When a cart's load plate rises 60 mm out of its deck, fingers must not get under it. Two equal guards, 400 a year in all, close that gap all round. Heights are from the plate's underside with the plate down. The plate is 5052 aluminium, 670 × 390 mm, with corners cut 28 mm; the well in the deck is 5 mm larger on each side. The deck's surface is at +10 mm. Below, the flanges of guide bushes reach up to -57 mm and out under the plate's long edges. Two switches, 18 mm wide, have their tops at -47 mm. They cross under one long edge, at the plate's middle and 148 mm to one side. The guard carries no load beyond a knock or a pushing hand, indoors.

The height is boxed in. At full stroke the deck's surface is 50 mm below the plate's underside, so the guard must hang lower than that. With the plate down it must stay above the bush flanges at 57 mm. I take 56 mm: 6 mm still stands in the well when raised, and 1 mm is free when lowered.

Each half is a strip of 2 mm 5052, laser-cut and bent 45° four times to follow the plate's cut corners. It is the plate's own alloy, so it can be stitch-welded underneath. Its outer face sits 1 mm inside the plate's edge, which leaves 6 mm to the edge of the well. The halves meet with a 0.6 mm gap at the middle of the short sides.

Two notches, 22 mm wide and 5 mm high, pass switches 18 mm wide and 12 mm high with 2 mm all round. Both halves have them, so one piece serves both sides.

The present switches are 18 mm high, and too high for this guard. Notches over them would have to start at -45 mm, and at full stroke the deck's surface is 50 mm below the plate's underside, so four openings 22 mm wide and 5 mm high would stand above the deck. A fingertip would get in there, and be caught when the plate comes down. I therefore ask the switches' designer for switches 12 mm high, which brings their tops down to -53 mm, and the notches start at -51 mm. That keeps 2 mm over the switches, and 1 mm of guard in the well. The guard must not be fitted over the 18 mm switches: it would strike them 4 mm before the plate is down. The lower switches need a rated range of at least 6 mm, for the lift's steel yoke passes 4 mm from their faces, and many switches of that height are rated for no more than that.

The part in build123d (millimetres):

```python
"""Lift apron. Half of the guard that keeps fingers from under the raised plate."""

from build123d import *

GAP = 0.3
FLOOR_Z = 212
DECK_TOP = 295
FLOOR_T = 8
FLOOR_TOP = FLOOR_Z + FLOOR_T
CHAIN_PITCH = 12.7
TIMING_TEETH = 24
TIMING_LINKS = 88
SHAFT_X = (TIMING_LINKS - TIMING_TEETH) * CHAIN_PITCH / 4
PLATE_L = 670
PLATE_W = 390
PLATE_CORNER = 28
PLATE_T = 6
PLATE_MAT = 4
PLATE_Z = DECK_TOP - PLATE_MAT - PLATE_T
YOKE_FOOT_HALF = 62
APRON_T, APRON_H, APRON_INSET = 2, 56, 1  # it still stands in the deck's well at full stroke, by 1 mm at its notches
SENSOR_XS = (0, SHAFT_X - YOKE_FOOT_HALF + 7)
SENSOR, SENSOR_H = 18, 12  # the lift switches' width and height; over higher ones the notches would rise out of the well
HIGH = (Align.CENTER, Align.CENTER, Align.MAX)
Z = Vector(0, 0, 1)


def sheet_section(middle, thickness, radius=None):
    """The section of a bent sheet, from the corners of its middle line."""
    with BuildSketch() as section:
        with BuildLine():
            FilletPolyline(*middle, radius=(radius or thickness) + thickness / 2)
        trace(line_width=thickness)
    return section.sketch


grow = -APRON_INSET - APRON_T / 2
height = APRON_H
notch = PLATE_Z - FLOOR_TOP - SENSOR_H - 2

x, y, cut = PLATE_L / 2 + grow, PLATE_W / 2 + grow, PLATE_CORNER + 0.6 * grow
with BuildPart() as wall:
    extrude(sheet_section([(-x, GAP), (-x, y - cut), (cut - x, y), (x - cut, y), (x, y - cut), (x, GAP)], APRON_T), height, dir=-Z)
    with Locations(*[(sensor, y, -notch) for sensor in SENSOR_XS]):
        Box(SENSOR + 4, 2 * APRON_T, height, align=HIGH, mode=Mode.SUBTRACT)

result = wall.part
```
